Tines of a scrap grapple swing on hardened 39.9 mm pins, and the whole grapple hangs on one more such pin. This is the renewable bearing at each end of those five joints.

- Seats: 50 mm bores with a 1 mm chamfer at each mouth, 106 mm long in the tines and 60 mm long in the hanging link, one bearing at each end.
- Grease arrives through the middle of the bore, between the two.
- Between the end of the seat and the fixed plate beside it there are 7 mm in the tines and 7.5 mm in the link. The bearing also takes the side thrust there.
- A bought wiper, 40 x 48 x 3 mm, must sit at the outer end.
- Load: about 54 kN on each, in slow swings of 69°.
- Grit and rain; a depot changes the bearings with a press.
- 1,500 a year.

Slow swings under high load, with grit about, suit hard steel better than bronze. The bush is turned from 16MnCr5, case-hardened and ground, so its surface is hard and its core stays tough for pressing in.

The shorter seat sets the length. Two bushes of 28 mm in 60 mm leave a 4 mm gap in the middle, where the grease comes in. With the part in the flange, the bore is 31 mm long. Its end chamfers take 1 mm of that, and the groove, 2.9 mm wide at the surface in every 12 mm, takes a quarter of the rest. About 23 mm bear on the pin: 54 kN / (40 x 23) = 59 MPa, which greased hard steel carries in slow swings.

The outside is 50.06 mm for a press fit. A 58 mm flange, 6 mm thick, takes the side thrust and leaves 1 mm to the plate in the tines. The wiper sits in a 48 mm recess, 3 mm deep, in that flange.

A helical groove of 12 mm lead and 0.7 mm depth runs through the whole bore. Grease winds along it past the loaded side and leaves under the wiper, taking grit with it.

The model, in CadQuery:

```python
"""Hinge bush."""

from math import hypot
import cadquery as cq

PRESS = 0.06
LEAD, ROOT_RADIUS = 1, 0.8  # lead-in chamfers; fillets at the shoulders of hardened pieces
HINGE_PIN_D = 40
GREASE_LEAD, GREASE_FLOOR, GREASE_DEPTH = 12, 1.5, 0.7  # the helical groove in each bush
HINGE_BUSH_D, HINGE_BUSH_LENGTH, HINGE_FLANGE_D, HINGE_WIPER_D = 50, 28, 58, 48
BUSH_FLANGE_T, PIN_WIPER_T = 6, 3  # on all bushes


def lathe_section(*points):
    """Half section (diameter, z) of a round piece."""
    return cq.Workplane("XZ").polyline([(d / 2, z) for d, z in points]).close()


def led_bore(d, bottom, top, lead=LEAD):
    """Section points of a through bore with a lead-in at each end, from the top down."""
    return [(d + 2 * lead, top), (d, top - lead), (d, bottom + lead), (d + 2 * lead, bottom)]


def round_edge(piece, d, z):
    return piece.edges("%CIRCLE").filter(lambda edge: hypot(edge.radius() - d / 2, edge.Center().z - z) < 0.001)


HINGE_BUSH = (HINGE_PIN_D, HINGE_BUSH_D, HINGE_BUSH_LENGTH, HINGE_FLANGE_D, HINGE_WIPER_D)
WIPER_FLOOR = BUSH_FLANGE_T - PIN_WIPER_T


def bush_section(bore, seat, length, flange_d, wiper_d):
    d, top = seat + PRESS, BUSH_FLANGE_T
    outside = [(d - 2 * LEAD, -length), (d, 2 * LEAD - length), (d, 0), (flange_d, 0), (flange_d, top - LEAD / 2), (flange_d - LEAD, top)]
    inside = [(wiper_d + LEAD, top), (wiper_d, top - LEAD / 2), (wiper_d, WIPER_FLOOR), *led_bore(bore, -length, WIPER_FLOOR, LEAD / 2)]
    return lathe_section(*outside, *inside)


def grease_turn(bore):
    """One turn of the groove, from +x at z = 0."""
    floor, half, flank = bore + 2 * GREASE_DEPTH, GREASE_FLOOR / 2, GREASE_DEPTH + LEAD / 2
    section = lathe_section((floor, -half), (floor, half), (floor - 2 * flank, half + flank), (floor - 2 * flank, -half - flank))
    return section.sweep(cq.Wire.makeHelix(GREASE_LEAD, GREASE_LEAD, bore / 2), isFrenet=True)


def bush(bore, seat, length, flange_d, wiper_d):
    """Grease from the gap between a pair winds out through the loaded side, and purges past the wiper."""
    turn = grease_turn(bore)
    piece = bush_section(bore, seat, length, flange_d, wiper_d).revolve(360, (0, 0, 0), (0, 1, 0))
    piece = round_edge(piece, seat + PRESS, 0).fillet(ROOT_RADIUS)
    piece = round_edge(piece, wiper_d, WIPER_FLOOR).fillet(0.5)
    for z in range(BUSH_FLANGE_T - GREASE_LEAD, -length - GREASE_LEAD - 3, -GREASE_LEAD):
        piece = piece.cut(turn.translate((0, 0, z)))
    return piece


result = bush(*HINGE_BUSH)
```
